- The kart driver's steering wheel turns this shaft, which drives a universal joint below.
- Datum: lower end of the bearing sleeve; z up toward the wheel.
- Bearings: bore 15 mm, at z = 0 to 9 and 106 to 115. The shaft goes in from above and must pass the driver's push to the upper one.
- Universal joint: 15 mm bore with flats 12 mm apart, z = −28 to 0. Its M6 pinch bolt crosses at z = −14, 9.5 mm off the axis and square to the flats.
- Wheel hub: 15 mm bore, z = 117.5 to 147.5, with a 5 x 5 x 20 key on the side that one of the flats faces. A 2.5 mm washer and an M12 lock nut hold it.
- Loads: 37 N m of torque; 500 N square to the shaft at z = 185.
- Outdoor use, 50 a year.

The bearings, the joint and the hub all have a 15 mm bore, so the shaft is turned from C45 at that size, then milled and zinc-plated. Its diameters hold after plating: 8 µm of zinc adds 0.016 mm, more than the 0.01 mm of press at the upper bearing, so the seats are turned that much smaller.

A 19.5 mm collar at z = 115 to 117.5 rests on the upper bearing and takes the push. Below the upper seat the shaft is 14.98 mm, so it slides through the lower bearing.

The lower end has two flats and a round groove of 12.6 mm diameter. The pinch bolt lies in the groove, so the joint cannot slip off even if its clamp loosens. Taken as 12 mm round there, torque gives 16 × 37 N m / (π × 12³) = 109 MPa.

At the middle of the upper bearing the side load gives 500 N × 74.5 mm / 331 mm³ = 113 MPa.

The 15 mm seat ends 2 mm inside the hub, so the nut clamps the hub and not the shaft's own shoulder.

The part in build123d (millimetres):

```python
"""Upper shaft."""

from math import acos, atan2, cos, degrees, dist, radians, sin
from build123d import *

SIDES = (1, -1)
RING_PRESS = 0.01


def polar(r, angle):
    return r * cos(radians(angle)), r * sin(radians(angle))


BEARING_6002, BEARING_6001, WASHER_M12 = (15, 32, 9), (12, 28, 8), (13, 24, 2.5)
KEY_W = 5
KEY_L = 20
HOUSING_H = 41
SHAFT_D = 15
SHAFT_AF = 12
YOKE = 64
YOKE_BORE = 28
PINCH_BOLT, PINCH_GROOVE = Vector(-12.5, 9.5, 50), (12.6, 6)  # each pinch bolt passes through a groove in its shaft
PINCH_IN = PINCH_BOLT.Z - YOKE + YOKE_BORE  # from the shaft's end
UPPER_CROSS_S = 258
WHEEL_S = 507
SLEEVE_S = UPPER_CROSS_S + YOKE
SLEEVE_L = 115
CORE_T = 8
SPIDER_T = 5
DISH = 4.5
SPIDER_Z = -CORE_T / 2 - SPIDER_T - DISH
WHEEL_HUB_H = 23
WHEEL_BOSS = (36, 31)
WHEEL_HUB_SEAT = 30
WHEEL_HUB_S = WHEEL_S + SPIDER_Z - WHEEL_HUB_H - WHEEL_BOSS[1]


def outline(points, plane=Plane.XY):
    """A face through corners (u, v), or (u, v, radius) where they are rounded."""
    if sum(a[0] * b[1] - b[0] * a[1] for a, b in zip(points, [*points[1:], points[0]])) < 0:
        points = points[::-1]
    with BuildSketch() as sketch:
        Polygon(*[p[:2] for p in points], align=None)
        for u, v, r in (p for p in points if len(p) == 3):
            fillet(sketch.vertices().sort_by_distance((u, v, 0))[0], r)
    return plane * sketch.sketch.face()


def belt(circles, plane=Plane.XY):
    """The face inside a belt drawn round circles (u, v, radius), given anticlockwise."""
    pairs = list(zip(circles, [*circles[1:], circles[0]]))
    normals = [degrees(atan2(b[1] - a[1], b[0] - a[0]) - acos((a[2] - b[2]) / dist(a[:2], b[:2]))) for a, b in pairs]
    with BuildSketch() as sketch:
        with BuildLine():
            for (a, b), out, following in zip(pairs, normals, [*normals[1:], normals[0]]):
                Line(Vector(a[:2]) + polar(a[2], out), Vector(b[:2]) + polar(b[2], out))
                CenterArc(b[:2], b[2], out, (following - out) % 360)
        make_face()
    face = sketch.sketch.face()
    return plane * (face if face.normal_at().Z > 0 else -face)


def rectangle(u0, u1, v0, v1, r=0):
    return [(u, v, r) if r else (u, v) for u, v in ((u0, v0), (u1, v0), (u1, v1), (u0, v1))]


def section(points):
    """Half the section of a round piece, as (radius, z)."""
    return outline(points, Plane.XZ)


def block(x0, x1, y0, y1, z0, z1, mode=Mode.ADD):
    with Locations(((x0 + x1) / 2, (y0 + y1) / 2, (z0 + z1) / 2)):
        Box(abs(x1 - x0), abs(y1 - y0), abs(z1 - z0), mode=mode)


def flats(z0, z1, at=Location()):
    """The two flats of a steering shaft, square to y."""
    with Locations(at):
        for s in SIDES:
            block(-SHAFT_D, SHAFT_D, s * SHAFT_AF / 2, s * SHAFT_D, z0, z1, Mode.SUBTRACT)


NUT_END = WASHER_M12[2] + 16
SPINDLE_RELIEF = (9.6, 2.65)
SEAT_W = BEARING_6002[2]
LOW_BEARING_Z = 2
TOP_BEARING_Z = HOUSING_H - SEAT_W


def pinch_groove(z):
    revolve(section(rectangle(PINCH_GROOVE[0] / 2, SHAFT_D, z - PINCH_GROOVE[1] / 2, z + PINCH_GROOVE[1] / 2)), Axis.Z, mode=Mode.SUBTRACT)


JOURNALS = [((d + RING_PRESS) / 2, z, z + w) for (d, _, w), z in ((BEARING_6001, LOW_BEARING_Z), (BEARING_6002, TOP_BEARING_Z))]  # radius, from, to
(LOW_R, LOW_FROM, LOW_TO), (TOP_R, TOP_FROM, TOP_TO) = JOURNALS
COLLAR_TO = WHEEL_HUB_S - SLEEVE_S
UPPER_SEAT_TO, UPPER_END, KEY_Z = COLLAR_TO + WHEEL_HUB_SEAT - 2, COLLAR_TO + WHEEL_HUB_SEAT + NUT_END, COLLAR_TO + WHEEL_HUB_SEAT / 2
UPPER_SECTION = [(0, -YOKE_BORE), (SHAFT_D / 2 - 0.8, -YOKE_BORE), (SHAFT_D / 2 - 0.01, 0.8 - YOKE_BORE), (SHAFT_D / 2 - 0.01, SLEEVE_L - SEAT_W - 1), (TOP_R, SLEEVE_L - SEAT_W), (TOP_R, SLEEVE_L),
                 (9.75, SLEEVE_L), (9.75, COLLAR_TO), (SHAFT_D / 2 - 0.01, COLLAR_TO), (SHAFT_D / 2 - 0.01, UPPER_SEAT_TO - 0.5),
                 (SHAFT_D / 2 - 0.5, UPPER_SEAT_TO), (SPINDLE_RELIEF[0] / 2, UPPER_SEAT_TO), (SPINDLE_RELIEF[0] / 2, UPPER_SEAT_TO + SPINDLE_RELIEF[1]), (6, UPPER_SEAT_TO + SPINDLE_RELIEF[1]), (6, UPPER_END - 1.2), (4.8, UPPER_END), (0, UPPER_END)]
KEYSEAT_AT = SHAFT_D / 2 - 3


def key_outline(z):
    return belt([(0, z + s * (KEY_L - KEY_W) / 2, KEY_W / 2) for s in SIDES], Plane.YZ.offset(KEYSEAT_AT))


with BuildPart() as part:
    revolve(section(UPPER_SECTION), Axis.Z)
    flats(-YOKE_BORE, 0, Rot(0, 0, 90))
    pinch_groove(PINCH_IN - YOKE_BORE)
    extrude(key_outline(KEY_Z), KEY_W, mode=Mode.SUBTRACT)

result = part.part
```
